Each end of a cutting head's cross travel needs a fixed post on top of a welded steel girder with 8 mm walls, to hold a rubber buffer against the moving drive shelf. The buffer is 20 mm across and 20 mm long, has an M6 stud of 18 mm, and must meet the shelf's edge at its middle, 70 mm above the girder. A limit sensor cuts the drive 20 mm earlier; if it fails, the stalled drive can push with 14.2 N m x 5 / 0.0318 m = 2,230 N before losses; the machine is built 120 times a year, with two posts in each.

The post is a short cantilever, loaded 70 mm above its weld. A piece of flat bar, 40 mm wide, 20 mm thick and 85 mm high, does the job without any machined shape.

At the root the stalled drive gives 2,230 x 70 = 156,000 N mm. The section modulus is 40 x 20² / 6 = 2,670 mm³, so the stress is 58 MPa, low for S235. That steel also welds directly to the girder.

The 20 mm thickness takes the whole 18 mm stud in a through thread, with nothing standing out behind. Above the thread's centre 15 mm remain, so the full face of the buffer is backed. The bar is sawn to length, drilled and tapped; one piece serves both ends. A blow at full speed is still to be tested.

The model, in build123d:

```python
"""Cross stop."""

import itertools
from build123d import *

GIRDER_H = 200
CROSS_STOP = (40, 20, 85)
SHELF_Z = 160
SHELF_T = 20
X = Vector(1, 0, 0)
Y = Vector(0, 1, 0)
CUT = Mode.SUBTRACT
HERE = [Location()]


def both(size):
    """The two ends of a size that lies about zero."""
    return (-size / 2, size / 2)


def spots(way, *axes):
    """Places on a grid of x, y and z values, each with its own z along the way."""
    values = [v if isinstance(v, (list, tuple)) else [v] for v in axes]
    return [Location(Plane(p, x_dir=Y if abs(way.X) else X, z_dir=way)) for p in itertools.product(*values)]


def raised(places, height):
    return [place * Pos(0, 0, height) for place in places]


def plate(length, width, thickness):
    Box(length, width, thickness, align=(Align.CENTER, Align.CENTER, Align.MIN))


def rod(d, start, end, places=HERE, mode=Mode.ADD):
    with Locations(*raised(places, (start + end) / 2)):
        Cylinder(d / 2, abs(end - start), mode=mode)


def bore(d, start, end, places=HERE):
    rod(d, start, end, places, CUT)


with BuildPart() as stop:
    plate(*CROSS_STOP)
    bore(6, *both(CROSS_STOP[1]), spots(Y, 0, 0, SHELF_Z + SHELF_T / 2 - GIRDER_H / 2))

result = stop.part
```
